This cover closes the oil sump under a vacuum pump and holds three oil felts, each 30 mm across and 4 thick. It is taken off from below about every three years. Heights start at the base's face that it is screwed to, up positive. That face lies 10 mm inside a 72 mm recess and has four M4 threads on a 61 mm circle. The sump above is 50 mm across, with a chamfered mouth up to 1.5. At 10.5 a fixed plate keeps the felts down; four screw heads hang from it to 7.5, on a 41 mm circle and 5.5 across. Outside is air at 1 bar, inside a rough vacuum with 4 ml of oil. The underside, screw heads included, must stay within the recess. Yearly need: 300.

One turned piece of 6061 aluminium can be lid, seal carrier and felt cup together. The flange is 70 mm across and 5 thick; with 4 mm screw heads it stays 1 mm inside the recess. Air presses on the 50 mm sump with only about 200 N.

A 49.94 mm spigot centres the cover and has a groove for a 2 mm O-ring, squeezed by a quarter. The groove starts 2.5 mm up, past the sump's chamfer. The spigot ends at 6.7, under the hanging screw heads, and a narrower 34 mm wall goes on to 10 between them.

The felts sit in a 30 mm well whose floor is at -1.5, so their 12 mm stack just reaches the plate above. An O-ring that has sat for three years sticks: two of the screws, moved to M4 threads in the flange, push the cover out.

The part in build123d (millimetres):

```python
"""Bottom cover."""

from math import cos, radians, sin
from build123d import *

def steps(z, *lands):
    """Lathe profile [(diameter, z), ...] from z upward; each land is (diameter, z at which it ends)."""
    starts = [z] + [end for _, end in lands]
    return [p for start, (d, end) in zip(starts, lands) for p in ((d, start), (d, end))]


CLEAR = {3: 3.4, 4: 4.5, 8: 9, 10: 11}  # clearance holes
GLAND = 1.5
GLAND_W = 2.65
FLOOR_T = 15
COVER_RECESS = 72
COVER_Z = 10
SUMP_D = 50
SUMP_Z = 27
COVER_PCD = 61
M4_TAP = (4, 9)
Z_BASE = FLOOR_T
HOLDER_T = 4
RETAINER_T = 2.5
Z_HOLDER = Z_BASE + SUMP_Z - HOLDER_T
FELT_D = 30
FELT_T = 4
FELTS = 3
Z_FELT = Z_HOLDER - RETAINER_T - FELTS * FELT_T
COVER_T, COVER_SEAL_Z, COVER_H = 5, 3.8, 10
COVER_OUT = steps(-COVER_T, (COVER_RECESS - 2, 0), (SUMP_D - 0.06, 6.7), (FELT_D + 4, COVER_H))
COVER_IN = steps(-COVER_T, (0, Z_FELT - Z_BASE - COVER_Z), (FELT_D, COVER_H))
DOWN = (Align.CENTER, Align.CENTER, Align.MAX)


def section(outside, inside=None):
    """Half section between two lathe profiles."""
    inside = inside or [(0, outside[0][1]), (0, outside[-1][1])]
    with BuildSketch(Plane.XZ) as half:
        Polygon(*[(d / 2, z) for d, z in outside + inside[::-1]], align=None)
    return half.sketch


def circle(pcd, n=4, start=45):
    return [(pcd / 2 * cos(radians(start + 360 * i / n)), pcd / 2 * sin(radians(start + 360 * i / n))) for i in range(n)]


def bore(plane, d, depth, points=((0, 0),)):
    with Locations(plane), Locations(*points):
        Cylinder(d / 2, depth, align=DOWN, mode=Mode.SUBTRACT)


def groove(d0, d1, z, width):
    """Square groove between two diameters, centred on z."""
    revolve(section(steps(z - width / 2, (d1, z + width / 2)), steps(z - width / 2, (d0, z + width / 2))), Axis.Z, mode=Mode.SUBTRACT)


COVER_JACKS = circle(COVER_PCD, 2, 0)

with BuildPart() as cover:
    revolve(section(COVER_OUT, COVER_IN), Axis.Z)
    groove(SUMP_D - 2 * GLAND, SUMP_D, COVER_SEAL_Z, GLAND_W)
    bore(Plane.XY, CLEAR[4], COVER_T, circle(COVER_PCD))
    bore(Plane.XY, M4_TAP[0], COVER_T, COVER_JACKS)  # two of its screws, moved to these threads, push the cover out

result = cover.part
```
